- The part insulates one end of a 12-tooth stator stack and guides the winding. Each motor has one at either end: 40,000 a year.
- Datum: the stack's end face and axis. Stack bore 28 mm; teeth 4 mm wide; slots from 15.2 to 24 mm along each tooth, with 2 mm mouths.
- Three rim notches, 2 mm wide, start at 25.7 mm radius on tooth centrelines, 120 degrees apart.
- A 0.2 mm film lines each slot and runs 2 mm past the stack.
- A needle lays 68 turns of 0.45 mm wire round each tooth; end turns rise up to 2.6 mm above the film.
- At one end, two 0.7 mm pins a tooth stand 15.05 mm out along the tooth, 1.3 mm either side of its centreline. They enter a 48 mm ring board, whose underside lies 4.8 mm above the stack.
- Surrounding bore 53 mm at the front end and 54 mm at the rear, where the pins are; the rotor passing through is 27.2 mm across.
- Insulation class B, then potted.

Winding tension, heat and 24 pressed pins call for a tough, heat-stabilised plastic. I mould it in flame-retardant PA6, with one shape for both ends so that one tool serves.

A 2 mm plate matches the film's overhang. Its twelve windows follow the slots and widen by 0.2 mm a side toward the stack, to catch the film as the plate goes on. Three 1.9 mm pegs enter the rim notches and clock it.

On each tooth an inner lip, 1.7 mm high, and an outer cheek, 2.8 mm high, keep the end turns between 16 and 23.7 mm radius. The cheek's top is also the board's seat, at 2 + 2.8 = 4.8 mm. The board overlaps it by only 0.3 mm, which serves until the potting sets.

The lip is 1.9 mm thick, so a 0.66 mm pin hole keeps 0.6 mm of plastic on either side. The holes are 2.4 mm deep and grip the pins by 0.04 mm. Their last 0.7 mm lies in the plate, where only 0.3 mm of plastic parts them from the slot's window; the first mouldings must be checked there for splits once the pins are in. The 52.8 mm rim clears the 53 mm bore by 0.1 mm a side, but only while the plastic is dry. In room air PA6 takes up water and grows by some 0.6%, about 0.3 mm across the rim, which is more than the 0.2 mm of play. Keeping the parts dry would only put this off, and dry PA6 splits more easily round the pins. So the rim must come down to 52.5 mm: grown to 52.82 mm, it still clears the bore by 0.09 mm a side, and the pegs, which end at the rim, keep 0.5 mm of their depth in the notches. The cheeks move out too, by 0.14 mm, and leave the board an overlap of only 0.16 mm, so it must be centred on them before its pins are soldered.

The part in FreeCAD (millimetres):

```python
"""Slot insulator. z = 0 lies on the stack's end. Only the rear one takes pins."""

import FreeCAD as App
import Part
from FreeCAD import Vector
import math

SLOTS = 12
STATOR_ID = 28
TOOTH_W, SHOE_BACK, SLOT_FLOOR, SLOT_MOUTH, SLOT_R = 4, 15.2, 24, 2, 0.3
RIM_NOTCHES, RIM_NOTCH_W, RIM_NOTCH_FROM, PEG_H = 3, 2, 25.7, 2  # they clock the laminations, the insulators and the stack in the frame
END_PLATE_T, END_PLATE_OD, END_PLATE_ID, WINDOW_LEAD = 2, 52.8, 28.2, 0.2
CHEEK_FROM, CHEEK_TO, CHEEK_W, CHEEK_H = 23.7, 24.6, 6, 2.8  # holds the end turns outside, and carries the coil board
LIP_FROM, LIP_T, LIP_W, LIP_H = 14.1, 1.9, 5, 1.7  # holds them inside, and carries two pins
COIL_PIN_D = 0.7
COIL_PIN_SUNK = 2.4
COIL_PIN_SIDE = 1.3
PIN_FIT = 0.04
HALF_SLOT = 180 / SLOTS
COIL_PINS = [Vector(LIP_FROM + LIP_T / 2, side * COIL_PIN_SIDE, 0) for side in (-1, 1)]


def around(shape, count, start=0):
    """Copies of a shape, evenly spaced about the z axis."""
    return [shape.rotated(Vector(0, 0, 0), Vector(0, 0, 1), start + i * 360 / count) for i in range(count)]


def rounded_block(x, z, length, width, height):
    """A block from x outward, centred on the x axis, with its upright edges rounded."""
    block = Part.makeBox(length, width, height, Vector(x, -width / 2, z))
    return block.makeFillet(SLOT_R, [e for e in block.Edges if e.BoundBox.ZLength > height / 2])


def slot_corners(inset=0, mouth=SLOT_MOUTH):
    """A slot about the x axis, with its mouth: flanks, floor and shoes moved in by inset."""
    cos, sin = math.cos(math.radians(HALF_SLOT)), math.sin(math.radians(HALF_SLOT))
    floor, shoe, flank = SLOT_FLOOR - inset, SHOE_BACK + inset, TOOTH_W / 2 + inset
    side = [(STATOR_ID / 2 - 1, mouth / 2), ((shoe - mouth / 2 * sin) / cos, mouth / 2),
            *[(along * cos + flank * sin, along * sin - flank * cos) for along in (shoe, floor)]]
    return [*[(x, -y) for x, y in side], (floor / cos, 0), *side[::-1]]


def slot_section(z, inset, mouth):
    points = [Vector(x, y, z) for x, y in slot_corners(inset, mouth)]
    return Part.makePolygon(points + points[:1])


def slot_window():
    """A slot's window in the end plate. It widens toward the stack, to catch the liner."""
    return Part.makeLoft([slot_section(0, -WINDOW_LEAD, SLOT_MOUTH + 2 * WINDOW_LEAD),
                          slot_section(END_PLATE_T, 0, SLOT_MOUTH)], True, True)


def cheek():
    y, z = CHEEK_W / 2, END_PLATE_T
    x = math.sqrt(CHEEK_TO ** 2 - y ** 2)
    sides = Part.makePolygon([Vector(x, y, z), Vector(CHEEK_FROM, y, z), Vector(CHEEK_FROM, -y, z), Vector(x, -y, z)])
    back = Part.Arc(Vector(x, -y, z), Vector(CHEEK_TO, 0, z), Vector(x, y, z)).toShape()
    return Part.Face(Part.Wire(sides.Edges + [back])).extrude(Vector(0, 0, CHEEK_H))


def lip():
    return rounded_block(LIP_FROM, END_PLATE_T, LIP_T, LIP_W, LIP_H)


# the end plate, deep enough for the pegs, with its seams turned to a slot
bottom = Vector(0, 0, -PEG_H)
insulator = Part.makeCylinder(END_PLATE_OD / 2, END_PLATE_T + PEG_H, bottom)
insulator = insulator.cut(Part.makeCylinder(END_PLATE_ID / 2, END_PLATE_T + PEG_H, bottom))
insulator = insulator.rotated(Vector(0, 0, 0), Vector(0, 0, 1), HALF_SLOT)

# pegs for the stack's notches: all else below the plate goes
peg = rounded_block(RIM_NOTCH_FROM + 0.05, -PEG_H, RIM_NOTCH_W, RIM_NOTCH_W - 0.1, PEG_H)
below = Part.makeCylinder(END_PLATE_OD / 2 + 1, PEG_H, bottom).cut(around(peg, RIM_NOTCHES))
insulator = insulator.cut(below)

insulator = insulator.cut(around(slot_window(), SLOTS, HALF_SLOT))

# the cheek and the lip of each tooth
insulator = insulator.multiFuse(around(cheek(), SLOTS) + around(lip(), SLOTS))

pin_floor = Vector(0, 0, END_PLATE_T + LIP_H - COIL_PIN_SUNK)
holes = []
for pin in COIL_PINS:
    hole = Part.makeCylinder((COIL_PIN_D - PIN_FIT) / 2, COIL_PIN_SUNK, pin + pin_floor)
    holes += around(hole, SLOTS)
insulator = insulator.cut(holes)

result = insulator
Part.show(result)
```
